A walk-behind concrete screed has a folding rear stand, moved by a hydraulic cylinder under the deck. This part carries one side of the cylinder's fixed pin; two are used, one each side of the cylinder. Positions are from the pin's axis, rearward and up.

- Pin: 19.05 mm, across the machine. The cylinder's eye is 50 mm wide.
- Deck: 3.4 mm steel, its underside 54.6 mm above the pin.
- A 15.9 mm steel cross member hangs under the deck; its rear face is 237 mm ahead of the pin.
- The cylinder pulls with up to 12 kN and pushes with up to 16 kN, shared by both parts. It points rearward, 17 to 27° below level.
- The stand's hub turns 210 mm behind the pin and 13 mm below it, with a radius of 33 mm, in line with this part.
- Wet concrete and daily hosing.
- 300 a year.

Each part takes 8 kN at a pin 55 mm below a thin deck. That is about 0.42 kN m, which would bend 3.4 mm sheet locally under a short lug. I make the part a rib instead: 442 mm long, welded along the deck and butted against the cross member.

It is laser cut from 9.53 mm mild steel plate, which welds readily to the deck. The pin bears on the hole with 8,000 / (19.05 × 9.53) = 44 MPa. A 22 mm radius round the pin leaves 12.3 mm of metal beside the hole.

Away from the pin the rib is only 18 to 33 mm deep. At the rear it narrows to 18 mm, which keeps it about 17 mm above the stand's turning hub. The 19.3 mm hole is reamed in line with its partner after welding, so that distortion doesn't bind the pin. The model shows the finished hole, which would leave nothing to ream: the laser must cut it at 18 mm. The 1.3 mm left is too much for a reamer alone, so after welding a guided core drill first opens both holes in line to 19 mm.

The model, in build123d:

```python
"""Keel. A rib under the deck that carries the kickstand cylinder.

x = 0 is the middle of the plate, y runs rearward from the machine's wheel axle, z up from the ground.
The pin's axis is at y = 345, z = 468.
"""

import math
from build123d import *

Z = Vector(0, 0, 1)


def tan(degrees):
    return math.tan(math.radians(degrees))


GA10 = 3.42
LUG = 9.53
THICK = 15.88
PIN_HOLE = 19.3
BUSH_LIP = 3.175
END_PLAY = 0.5
BEAM_WIDTH = 176
DECK_Z = 526
UNDER_DECK = DECK_Z - GA10
HANGER_Y = BEAM_WIDTH / 2 + BUSH_LIP + END_PLAY
KICK_BASE = (345, 468)


def lobe(centre, radius):
    """A corner of an outline that wraps round a circle."""
    return (*centre, radius, "lobe")


def outline(*corners):
    """A face through corners: (a, b) is sharp, (a, b, r) is rounded, lobe() goes round a hole."""
    spots = [Vector(c[0], c[1]) for c in corners]
    hand = math.copysign(1, sum(a.cross(b).Z for a, b in zip(spots, spots[1:] + spots[:1])))
    radii = [c[2] if len(c) == 4 else 0 for c in corners]
    lines = []
    for a, b, ra, rb in zip(spots, spots[1:] + spots[:1], radii, radii[1:] + radii[:1]):
        way, lean = (b - a).normalized(), (ra - rb) / (b - a).length
        out = way * lean + way.cross(Z) * (hand * math.sqrt(1 - lean**2))
        lines.append([a + out * ra, b + out * rb, Z.cross(out) * hand])
    arcs = []
    for corner, before, after in zip(corners, lines[-1:] + lines, lines):
        if len(corner) == 3:
            back = corner[2] * tan(abs(before[2].get_angle(after[2])) / 2)
            before[1], after[0] = before[1] - before[2] * back, after[0] + after[2] * back
        if len(corner) > 2:
            arcs.append(Edge.make_tangent_arc(before[1], before[2], after[0]))
    return Face(Wire.combine(arcs + [Edge.make_line(a, b) for a, b, _ in lines if (b - a).length > 1e-6])[0])


def holes(d, *spots):
    with Locations(*spots):
        Circle(d / 2, mode=Mode.SUBTRACT)


with BuildPart() as p:
    with BuildSketch(Plane.YZ):
        add(outline((HANGER_Y + THICK, UNDER_DECK), (HANGER_Y + THICK, 498), (280, 490, 30), lobe(KICK_BASE, 22), (410, 498, 30), (550, 505, 4), (550, UNDER_DECK)))
        holes(PIN_HOLE, KICK_BASE)
    extrude(amount=LUG / 2, both=True)

result = p.part
```
